Design the wheel of a 24:1 worm drive that also carries a brake drum. Datum is the middle of the mesh on the wheel's axis, positive to the rear.

The steel worm crosses at 90°, 22.755 mm from the axis. It is right-handed, single-start, 9 mm at the pitch line and 12 mm outside, with 4.78 mm axial pitch, 20° flanks and a thread only 1.69 mm thick. Leave 0.25 mm of backlash.

Torque leaves through a splined zinc insert from −18 to −6 mm, 24 mm outside with eight 3 mm flutes, which you build round. Inside it an M8 nut, 15 mm over corners, reaches −5 mm and an 8 mm screw tail −3.5 mm; both need clearance. The rear runs on a fixed 6 mm pin from −1.5 mm back, whose boss starts at +8.5 mm.

A spring of 1.5 mm wire grips a 28 mm drum between −16 and −10 mm, at about 2 MPa. Peak torque is 5.8 N m at 80 rpm, greased. 50,000 a year, and it must run quietly.

Quiet running against a steel worm points to acetal. I mould it over the insert, whose flutes key the two together, and hob the teeth afterwards for accuracy.

There are 24 teeth on a 36.5 mm pitch circle, 12 mm wide. The worm's thin thread lets them be 2.84 mm thick instead of half the pitch, 2.39 mm. Bending stress falls with the square of the thickness at the root, which grows from 2.77 to 3.20 mm, so they see about 25% less of it. Peak load at the pitch circle is 5.8 N m / 18.26 mm = 318 N.

The drum covers the insert with 2 mm of plastic, from −18 mm to the teeth. Behind it, a solid disc would shrink unevenly, so the rim is 2 mm thick under the tooth roots and a conical web joins it to an 11.5 mm hub. Twelve 1.4 mm spokes back the rim. The hub's bore is 0.15 mm larger than the pin at its rear end, which stops at +8 mm, short of the boss. A 15.6 mm cavity clears nut and screw tail.

The part in FreeCAD (millimetres):

```python
"""Worm wheel."""

from math import acos, asin, cos, degrees, pi, radians, sin, sqrt, tan
import FreeCAD as App
import Part
from FreeCAD import Vector

BEARING_X = 146
BEARING_W = 14
TAIL_D = 8
DRIVER_HUB_L = 6
SPLINES = 8
MOTOR_X = 184
MODULE = 1.5
TEETH = 24
PRESSURE = 20
THICKEN = 0.45
WORM_PITCH_D = 9
WHEEL_W = 12
HELIX = degrees(asin(MODULE / WORM_PITCH_D))
WORM_LEAD = pi * MODULE / cos(radians(HELIX))
WHEEL_R = TEETH * WORM_LEAD / (2 * pi)
DRUM_D, RIM_BORE, WEB_END, SPOKES, SPOKE_W = 28, 28.8, -3.5, 12, 1.4
HUB_FROM = -2
HUB_D = 11.5
HUB_END = 8
AXLE_D = 6
DRUM_FROM = BEARING_X + BEARING_W + DRIVER_HUB_L - MOTOR_X
INSERT_D, INSERT_L, INSERT_BORE, FLUTE_D, INSERT_DRAFT = 24, 12, 15.6, 3, 1

ORIGIN = Vector(0, 0, 0)
AXIS = Vector(0, 0, 1)


def turned(*outline):
    """A body of revolution about z from (diameter, z) corners."""
    points = [Vector(d / 2, 0, z) for d, z in outline]
    return Part.Face(Part.makePolygon(points + points[:1])).revolve(ORIGIN, AXIS, 360)


def insert_body():
    """The insert's outside: flutes key it to the plastic."""
    inset = INSERT_L * tan(radians(INSERT_DRAFT))
    body = Part.makeCone(INSERT_D / 2, INSERT_D / 2 - inset, INSERT_L, Vector(0, 0, DRUM_FROM))
    flute = Part.makeCone(FLUTE_D / 2, FLUTE_D / 2 + inset, INSERT_L, Vector(INSERT_D / 2, 0, DRUM_FROM))
    flutes = [flute.rotated(ORIGIN, AXIS, (k + 0.5) * 360 / SPLINES) for k in range(SPLINES)]
    return body.cut(flutes).removeSplitter()


def wheel_blank(front_d, rear_d):
    """Brake drum, rim, web and hub; spokes back the rim under the mesh."""
    half = WHEEL_W / 2
    inset = (half - 0.5 - WEB_END) * tan(radians(1))
    x0, x1 = HUB_D / 2 - 0.5, RIM_BORE / 2 + 0.5
    # the wedge narrows along y, which is then stood up along z
    spoke = Part.makeWedge(x0, WEB_END, -SPOKE_W / 2, -SPOKE_W / 2 + inset, x0 + inset,
                           x1, half - 0.5, SPOKE_W / 2, SPOKE_W / 2 - inset, x1 - inset)
    spoke.rotate(ORIGIN, Vector(1, 0, 0), 90)
    spokes = [spoke.rotated(ORIGIN, AXIS, k * 360 / SPOKES) for k in range(SPOKES)]
    body = turned((0, DRUM_FROM), (DRUM_D - 0.12, DRUM_FROM), (DRUM_D + 0.12, -half), (front_d, -half), (rear_d, half),
                  (RIM_BORE + 0.2, half), (RIM_BORE, WEB_END), (RIM_BORE - 6, WEB_END), (HUB_D + 0.3, 1), (HUB_D, HUB_END), (0, HUB_END))
    bore = turned((0, DRUM_FROM), (INSERT_BORE, DRUM_FROM), (INSERT_BORE, 1.5 - half), (TAIL_D + 2, HUB_FROM),
                  (AXLE_D + 0.35, HUB_FROM), (AXLE_D + 0.15, HUB_END), (0, HUB_END))
    return body.multiFuse(spokes).removeSplitter().cut(bore).cut(insert_body()).removeSplitter()


pressure = acos(1 / sqrt(1 + (tan(radians(PRESSURE)) / cos(radians(HELIX))) ** 2))
base, root, tip = WHEEL_R * cos(pressure), WHEEL_R - 1.25 * MODULE, WHEEL_R + MODULE
twist = degrees(WHEEL_W * tan(radians(HELIX)) / WHEEL_R)


def flank(r, way):
    roll = acos(min(base / r, 1))
    angle = (WORM_LEAD / 2 - THICKEN) / (2 * WHEEL_R) + tan(roll) - roll - tan(pressure) + pressure
    return Vector(r * cos(angle), way * r * sin(angle), -WHEEL_W / 2)


radii = [base + (tip + 0.2 - base) * (k / 5) ** 2 for k in range(6)]
flanks = []
for way in (1, -1):
    curve = Part.BSplineCurve()
    curve.interpolate([flank(r, way) for r in radii])
    flanks.append(curve.toShape())
bottom = Part.Arc(flank(base, 1), Vector(root, 0, -WHEEL_W / 2), flank(base, -1)).toShape()
top = Part.LineSegment(flank(radii[-1], 1), flank(radii[-1], -1)).toShape()
profile = Part.Wire([flanks[0], top, flanks[1], bottom])

# the gap runs straight along the axis and turns with a helix
spine = Part.Wire([Part.makeLine(Vector(0, 0, -WHEEL_W / 2), Vector(0, 0, WHEEL_W / 2))])
helix = Part.makeHelix(360 / twist * WHEEL_W, WHEEL_W, 1)
helix.translate(Vector(0, 0, -WHEEL_W / 2))
sweep = Part.BRepOffsetAPI.MakePipeShell(spine) if hasattr(Part, "BRepOffsetAPI") else Part.BRepOffsetAPI_MakePipeShell(spine)
sweep.setAuxiliarySpine(helix, False, 0)
sweep.add(profile)
sweep.build()
sweep.makeSolid()
gap = sweep.shape()

gaps = [gap.rotated(ORIGIN, AXIS, (k + 0.5) * 360 / TEETH - twist / 2) for k in range(TEETH)]
result = wheel_blank(2 * tip, 2 * tip).cut(gaps).removeSplitter()
Part.show(result)
```
